A 27.5 kg wall-hung voltage stabilizer, IP20, mounts its heavy assemblies on this frame (x from the middle, y from its wall face, z from the case's underside). Its back carries a welded hook pocket (x ±60.5, z 408 to 439.5), wall feet (x ±115.5, z 18), a transformer on M6 screws (x ±114.25, z 229 and 387) needing 11,000 mm² of outlet, a 120 mm fan (z 126, screws 105 mm apart) that leaves sideways, and a terminal shelf (x ±37.5, z 485.5) for cables from above. The power stage stands at x ±119, y 118 and is stayed to a tab at x −88.7, y 18, z 66.5, two 35.4 × 45 mm switch noses pass the roof (z 515) at x ±73, y 128.5, and a cover slides on from the front, its inside at x ±135 and y 204 with 15° facets from x ±50, screwed at y 21; 1,200 a year, €15,000 tooling for everything. The roof also takes the switches' bracket (M4, x ±46, y 119 and 138), the terminal lid (M4, x ±56.5, y 45.5), the earth stud (M6, x −100, y 30) and three more cover screws (x ±125.5, y 96 and x 0, y 196.5). A seal screw holds the cover's front (x −113.5, z 507.5), and a network socket looks through the floor (x −45, y 90).

The frame has to hang 27.5 kg from one pocket and leave the front open for a cover. So it is a U, with back, top and bottom in one sheet of 1.2 mm DC01, laser cut, folded, and powder coated after welding. Stamping dies for a blank this size would use up the tooling money.

Side flanges 32 mm deep stiffen the back and take the cover's side screws. Lips of 18 mm stiffen top and bottom, and stay 0.6 mm inside the cover so that it slides on.

The back has 42 slots of 6.5 × 45 mm, 11,900 mm² open, too narrow for a 12 mm test finger. The fan opening is an octagon, because a full 119.5 mm square would cut away the metal at the fan's screws. A 124 mm notch in one side flange lets the 120 mm fan out. Back and top are cut away 100 mm wide for the cables, and four rounded teeth stand on the notch's lower edge.

The tab that stays the power stage is folded out of the back, and leaves a hole 17 mm wide and 24.6 mm high above it. A 12.5 mm ball would pass through, and the frame would miss IP20. So a 1.2 mm plate of 37 × 34.6 mm is spot-welded over the hole on the wall side before painting, and laps the back by 10 mm at both sides and above. It ends level with the tab's upper face, clear of the bend, and the gap left below it is 3.4 mm high.

The model, in FreeCAD:

```python
"""Chassis."""

import math
import FreeCAD as App
import Part
from FreeCAD import Vector

WIDTH, TOP, DEPTH = 270, 515, 205
SHEET = 1.2  # thickness, and the inside radius of every bend
BOTTOM = 2  # underside of the chassis, with play for paint and bends above the cover's lower flange
FLOOR, CEILING = BOTTOM + SHEET, TOP - SHEET
SIDE_FLANGE, LIP, LIP_PLAY, LIP_STUD_Z = 32, 18, 0.6, 504  # LIP_PLAY: to the cover, whose sides can't spread at the front
LIP_X = WIDTH / 2 - LIP_PLAY  # its outer face
SIDE_SCREW_Y, SIDE_SCREW_Z, SIDE_SCREW_PITCH = 21, 52.5, 138
SLOT_W, SLOT_L, SLOT_PITCH, SLOT_COUNT, SLOT_ROW_PITCH = 6.5, 45, 10.25, 21, 59.5
SLOT_Z = 307.25
NOTCH_W, NOTCH_Z, NOTCH_R = 100, 490, 5  # cable entry
COMB_W, COMB_Z, TOOTH_W, TOOTH_H, TOOTH_PITCH, TEETH = 55, 480, 7.5, 2.7, 12.5, 4
HATCH_DEPTH = 62  # opening under the terminal lid
EAR_X, EAR_Z = 37.5, 485.5  # two standoffs, pressed in before painting
FAN_Z, FAN_OPENING, FAN_OPENING_CORNER = 126, 119.5, 20.5
FAN_WAY, FAN_WAY_Y = 124, 14  # notch in one side flange, under the cover, by which the fan comes out
CORNER_X, CORNER_LEAD = WIDTH / 2 - SHEET, 10  # rear corners of top and bottom: they clear the cover's bends, and taper to lead it on
TAB_X, TAB_Z, TAB_W, TAB_WINDOW_W, TAB_WINDOW_H, TAB_STUD_Y = -88.7, 66.5, 12, 17, 27, 18  # TAB_Z: its upper face
TAB_SLOT = 6  # through the tab's bend
TAB_PLATE_LAP = 10  # of the plate that closes the hole above the tab, at both sides and above
SPARE_X, SPARE_Z, SPARE_D = 96, (48.5, 181.5), 4.5
SPACER_X = 115.5
SPACER_Z = 18
EARTH_X = -100
EARTH_Y = 30
SLIT, SLIT_WEB = 0.9, 1.5
COVER_T = 1
FRONT_FLAT, FACET = 100, 15  # width of the middle face, and the angle of the two beside it
TOP_SCREWS = [(-125.5, 96), (125.5, 96), (0, 196.5)]
SEAL_X = -113.5
SEAL_Z = 507.5
SEAL_SUNK = 3.2
SEAL_TAB = (14, 12)
LID_SCREW_X = 56.5
LID_SCREW_Y = 45.5
DEVICE_X, DEVICE_Y, WINDOW_W, WINDOW_L, KNOCKOUT_W = 73, 128.5, 37, 46, 18.5
POLE = 17.7
BRACKET_SCREW_X, BRACKET_SCREW_PITCH = 46, 19
MOUNT_X, YOKE_PITCH, CORE_Z = 114.25, 158, 308
STACK = 70
CORE_Y = 68
CORE_FRONT = CORE_Y + STACK / 2
CLAMP_T = 4
MOUNT_HOLE = 8
STAND_Y = CORE_FRONT + CLAMP_T  # back of the power stage's upright sheet
STAND_FACE = STAND_Y + SHEET
STAND_STUD_X = 119
STAND_STUD_Y = 118
BOARD_T = 1.6
STANDOFF = 10
NETWORK_AT = (-45, 32)
JACK_W, JACK_H = 17.5, 15  # way to the RJ45 socket
FAN_P = 105
CLEAR = {3: 3.4, 4: 4.5, 5: 5.5, 6: 6.6}
CLINCH = {3: (4.2, 6.3, 1.5), 4: (5.4, 7.9, 2), 6: (8.7, 11, 4)}  # shank, body, height


def tan(degrees):
    return math.tan(math.radians(degrees))


def grid(pitch, count=(2, 2), at=(0, 0)):
    return [(at[0] + (i - (count[0] - 1) / 2) * pitch[0], at[1] + (j - (count[1] - 1) / 2) * pitch[1]) for i in range(count[0]) for j in range(count[1])]


def front_y(x, inset=0):
    """Where the faceted front lies at x, on a face that is inset from the cover's outside."""
    return min(DEPTH - inset, DEPTH - inset / math.cos(math.radians(FACET)) - (abs(x) - FRONT_FLAT / 2) * tan(FACET))


def on_facet(x, z):
    """A place on the facet at -x, with its y outward."""
    return App.Placement(Vector(x, front_y(x), z), App.Rotation(Vector(0, 0, 1), FACET))


SEAL_BEND = on_facet(SEAL_X, 0) * App.Placement(Vector(0, -SEAL_SUNK - 2 * SHEET, 0), App.Rotation())
SIDE_SCREWS = [SIDE_SCREW_Z + k * SIDE_SCREW_PITCH for k in range(4)]
LID_SCREWS = [(s * LID_SCREW_X, LID_SCREW_Y) for s in (-1, 1)]
BRACKET_SCREWS = grid((2 * BRACKET_SCREW_X, BRACKET_SCREW_PITCH), at=(0, DEVICE_Y))
FAN_SCREWS = grid((FAN_P, FAN_P), at=(0, FAN_Z))
MOUNT_SCREWS = grid((2 * MOUNT_X, YOKE_PITCH), at=(0, CORE_Z))
SPACERS = [(s * SPACER_X, SPACER_Z) for s in (-1, 1)]
EARS = [(s * EAR_X, EAR_Z) for s in (-1, 1)]
STAND_STUDS = [(s * STAND_STUD_X, STAND_STUD_Y) for s in (-1, 1)]
NETWORK_Y = STAND_FACE - STANDOFF  # underside of the network board, behind that sheet
WINDOW_X = DEVICE_X + POLE + 0.3 - WINDOW_W / 2
LIP_Y = (SIDE_FLANGE + 3, 177)


def upright_edges(shape):
    """The edges that run through a sheet on XY, or through a cutter for it."""
    return [e for e in shape.Edges if abs(e.CenterOfMass.z - SHEET / 2) < 0.01]


def hole(x, y, d):
    """A round cutter through a sheet on XY."""
    return Part.makeCylinder(d / 2, 3 * SHEET, Vector(x, y, -SHEET))


def opening(width, length, x=0, y=0, corner=0):
    """A rectangular cutter through a sheet on XY; x, y is the middle of its lower edge."""
    box = Part.makeBox(width, length, 3 * SHEET, Vector(x - width / 2, y, -SHEET))
    return box.makeFillet(corner, upright_edges(box)) if corner else box


def flange(edge, flat, t):
    """A right-angle bend and the flat beyond it, whose base lies on its own y = 0.

    edge lies on the inside face where the parent's flat ends: x along the bend, y out over the edge, z the way it folds."""
    flat = flat.transformed(App.Placement(Vector(0, 2 * t, t), App.Rotation(Vector(1, 0, 0), 90)).toMatrix())
    base = min(flat.Faces, key=lambda face: face.CenterOfMass.z)
    bend = base.revolve(Vector(0, 0, t), Vector(1, 0, 0), -90)
    return flat.fuse(bend).transformed(edge.toMatrix())


def leg(length, height, holes=(), corner=2):
    """The flat of a plain flange, with rounded free corners and holes (along, up, diameter)."""
    flat = Part.makeBox(length, height, SHEET, Vector(-length / 2, 0, 0))
    flat = flat.makeFillet(corner, [e for e in upright_edges(flat) if e.CenterOfMass.y > height / 2])
    if holes:
        flat = flat.cut([hole(x, y, d) for x, y, d in holes])
    return flat


def knockout(width, length):
    """The slit round a blank that hangs on a web in the middle of each side."""
    return opening(width, length, 0, -length / 2).cut([
        opening(width - 2 * SLIT, length - 2 * SLIT, 0, SLIT - length / 2),
        opening(width, SLIT_WEB, 0, -SLIT_WEB / 2),
        opening(SLIT_WEB, length, 0, -length / 2),
    ])


def slot():
    """An upright cooling slot, centred on the origin."""
    r, h, z = SLOT_W / 2, (SLOT_L - SLOT_W) / 2, -SHEET
    outline = Part.Wire([
        Part.LineSegment(Vector(r, -h, z), Vector(r, h, z)).toShape(),
        Part.Arc(Vector(r, h, z), Vector(0, h + r, z), Vector(-r, h, z)).toShape(),
        Part.LineSegment(Vector(-r, h, z), Vector(-r, -h, z)).toShape(),
        Part.Arc(Vector(-r, -h, z), Vector(0, -h - r, z), Vector(r, -h, z)).toShape(),
    ])
    return Part.Face(outline).extrude(Vector(0, 0, 3 * SHEET))


def chassis_back():
    """The flat of the back, in x and z."""
    width = WIDTH - 4 * SHEET
    back = Part.makeBox(width, TOP - BOTTOM - 4 * SHEET, SHEET, Vector(-width / 2, BOTTOM + 2 * SHEET, 0))
    cutters = [opening(NOTCH_W, 2 * (TOP - NOTCH_Z), 0, NOTCH_Z, NOTCH_R)]
    tooth = (TOOTH_W**2 / 4 + TOOTH_H**2) / (2 * TOOTH_H)
    teeth = [hole(x, y, 2 * tooth) for x, y in grid((TOOTH_PITCH, 0), (TEETH, 1), (0, COMB_Z + TOOTH_H - tooth))]
    cutters.append(opening(COMB_W, TOP - COMB_Z, 0, COMB_Z).cut(teeth))  # they keep the field wires apart
    cutters += [slot().translated(Vector(x, y, 0)) for x, y in grid((SLOT_PITCH, SLOT_ROW_PITCH), (SLOT_COUNT, 2), (0, SLOT_Z))]
    a, b = FAN_OPENING / 2, FAN_OPENING / 2 - FAN_OPENING_CORNER
    octagon = [(a, -b), (a, b), (b, a), (-b, a), (-a, b), (-a, -b), (-b, -a), (b, -a), (a, -b)]
    outline = Part.makePolygon([Vector(x, FAN_Z + y, -SHEET) for x, y in octagon])
    cutters.append(Part.Face(outline).extrude(Vector(0, 0, 3 * SHEET)))
    window_z = TAB_Z - 2 * SHEET - 1
    root = opening(TAB_W, 1, TAB_X, window_z)  # root of the tab, between its reliefs
    cutters.append(opening(TAB_WINDOW_W, TAB_WINDOW_H + 1, TAB_X, window_z).cut(root))
    for places, d in ((FAN_SCREWS, 5.5), (MOUNT_SCREWS, MOUNT_HOLE), (SPACERS, CLINCH[4][0]), (EARS, CLINCH[3][0]), ([(SPARE_X, z) for z in SPARE_Z], SPARE_D)):
        cutters += [hole(x, y, d) for x, y in places]
    return back.cut(cutters)


def chassis_end(top):
    """The flat of the top or the bottom, in x and y."""
    inner, inset = LIP_X - 2 * SHEET, 2 * COVER_T + 0.2
    half = [(CORNER_X, 2 * SHEET), (CORNER_X, SIDE_FLANGE - CORNER_LEAD), (inner - 1, SIDE_FLANGE), (inner - 1, LIP_Y[0]), (inner, LIP_Y[0]), (inner, front_y(inner, inset)), (FRONT_FLAT / 2 - 0.5, DEPTH - inset)]
    points = half + [(-x, y) for x, y in reversed(half)] + half[:1]
    end = Part.Face(Part.makePolygon([Vector(x, y, 0) for x, y in points])).extrude(Vector(0, 0, SHEET))
    if top:
        cutters = [opening(NOTCH_W, 2 * HATCH_DEPTH, 0, -HATCH_DEPTH, 3)]
        cutters += [opening(WINDOW_W, WINDOW_L, x, DEVICE_Y - WINDOW_L / 2) for x in (-WINDOW_X, WINDOW_X)]
        cutters.append(knockout(KNOCKOUT_W + 2, WINDOW_L).translated(Vector(WINDOW_X + (WINDOW_W + KNOCKOUT_W - 2) / 2, DEVICE_Y, 0)))  # for a third pole
        root = opening(SEAL_TAB[0], 1, 0, -1)  # root of the seal screw's tab, between its reliefs
        cutters.append(opening(SEAL_TAB[0] + 3, LIP, 0, -1).cut(root).transformed(SEAL_BEND.toMatrix()))
        for places, d in ((TOP_SCREWS + LID_SCREWS, CLINCH[4][0]), (BRACKET_SCREWS, CLEAR[4]), ([(EARTH_X, EARTH_Y)], CLEAR[6])):
            cutters += [hole(x, y, d) for x, y in places]
    else:
        cutters = [hole(x, y, 4) for x, y in STAND_STUDS]
        cutters.append(opening(JACK_W, JACK_H, NETWORK_AT[0], NETWORK_Y - BOARD_T + 0.7 - JACK_H))
    return end.cut(cutters)


def chassis_side(way, fan_way=False):
    """way is 1 if the flat's x runs up, and -1 if down."""
    middle = (TOP + BOTTOM) / 2
    side = leg(TOP - BOTTOM - 4 * SHEET - 2, SIDE_FLANGE - 2 * SHEET, [(way * (z - middle), SIDE_SCREW_Y - 2 * SHEET, CLINCH[4][0]) for z in SIDE_SCREWS])
    if fan_way:
        side = side.cut(opening(FAN_WAY, SIDE_FLANGE, way * (SIDE_SCREW_Z + SIDE_SCREW_PITCH / 2 - middle), FAN_WAY_Y - 2 * SHEET, 2))
    return side


def chassis_tab():
    return leg(TAB_W, TAB_WINDOW_H - 4, [(0, TAB_STUD_Y - 2 * SHEET, 4)])


def seal_tab():
    return leg(*SEAL_TAB, [(0, TOP - 2 * SHEET - SEAL_Z, CLINCH[3][0])])


def chassis_lip(way=0):
    """The upper lips carry a stud; way is 1 if the flat's x runs to the front, and -1 if to the rear."""
    stud = (way * (DEVICE_Y - sum(LIP_Y) / 2), TOP - 2 * SHEET - LIP_STUD_Z, 4)
    return leg(LIP_Y[1] - LIP_Y[0], LIP - 2 * SHEET, [stud] if way else [])


t, inner, middle = SHEET, WIDTH / 2 - 2 * SHEET, (TOP + BOTTOM) / 2
back = chassis_back().transformed(App.Placement(Vector(0, t, 0), App.Rotation(Vector(1, 0, 0), 90)).toMatrix())
parts = [
    chassis_end(False).translated(Vector(0, 0, BOTTOM)),
    chassis_end(True).translated(Vector(0, 0, CEILING)),
]
bend_x = inner - 1
for z, way, spans in (
    (BOTTOM + 2 * t, 1, [(-bend_x, bend_x)]),
    (TOP - 2 * t, -1, [(-bend_x, -NOTCH_W / 2), (NOTCH_W / 2, bend_x)]),
):  # the two main bends
    for x1, x2 in spans:
        profile = Part.makePlane(x2 - x1, t, Vector(x1, 0, z))
        parts.append(profile.revolve(Vector(0, 2 * t, z), Vector(way, 0, 0), 90))

for s in (1, -1):
    side_edge = App.Placement(Vector(s * inner, t, middle), App.Rotation(Vector(0, 0, s), Vector(s, 0, 0), Vector(0, 1, 0)))
    parts.append(flange(side_edge, chassis_side(s, fan_way=s > 0), t))

seal_edge = App.Placement(Vector(0, 0, CEILING), App.Rotation()) * SEAL_BEND * App.Placement(Vector(0, 0, 0), App.Rotation(Vector(0, 1, 0), 180))
parts.append(flange(seal_edge, seal_tab(), t))

for s in (-1, 1):
    x, y = s * (LIP_X - 2 * t), sum(LIP_Y) / 2
    lower = App.Placement(Vector(x, y, FLOOR), App.Rotation(Vector(0, -s, 0), Vector(s, 0, 0), Vector(0, 0, 1)))
    upper = App.Placement(Vector(x, y, CEILING), App.Rotation(Vector(0, s, 0), Vector(s, 0, 0), Vector(0, 0, -1)))
    parts.append(flange(lower, chassis_lip(), t))
    parts.append(flange(upper, chassis_lip(s), t))

tab_edge = App.Placement(Vector(TAB_X, t, TAB_Z - 2 * t), App.Rotation(Vector(-1, 0, 0), Vector(0, 0, 1), Vector(0, 1, 0)))
parts.append(flange(tab_edge, chassis_tab(), t))

chassis = back.multiFuse(parts).removeSplitter()
chassis = chassis.cut(Part.makeBox(TAB_SLOT, 3 * t, 3 * t, Vector(TAB_X - TAB_SLOT / 2, -t, TAB_Z - 2 * t)))

# Spot-welded to the wall side before painting, it keeps a 12.5 mm ball out; it starts at the tab's upper face, clear of the bend
tab_plate = Part.makeBox(TAB_WINDOW_W + 2 * TAB_PLATE_LAP, t, TAB_WINDOW_H - 2 * t + TAB_PLATE_LAP, Vector(TAB_X - TAB_WINDOW_W / 2 - TAB_PLATE_LAP, -t, TAB_Z))
chassis = chassis.fuse(tab_plate)

result = chassis.removeSplitter()
Part.show(result)
```
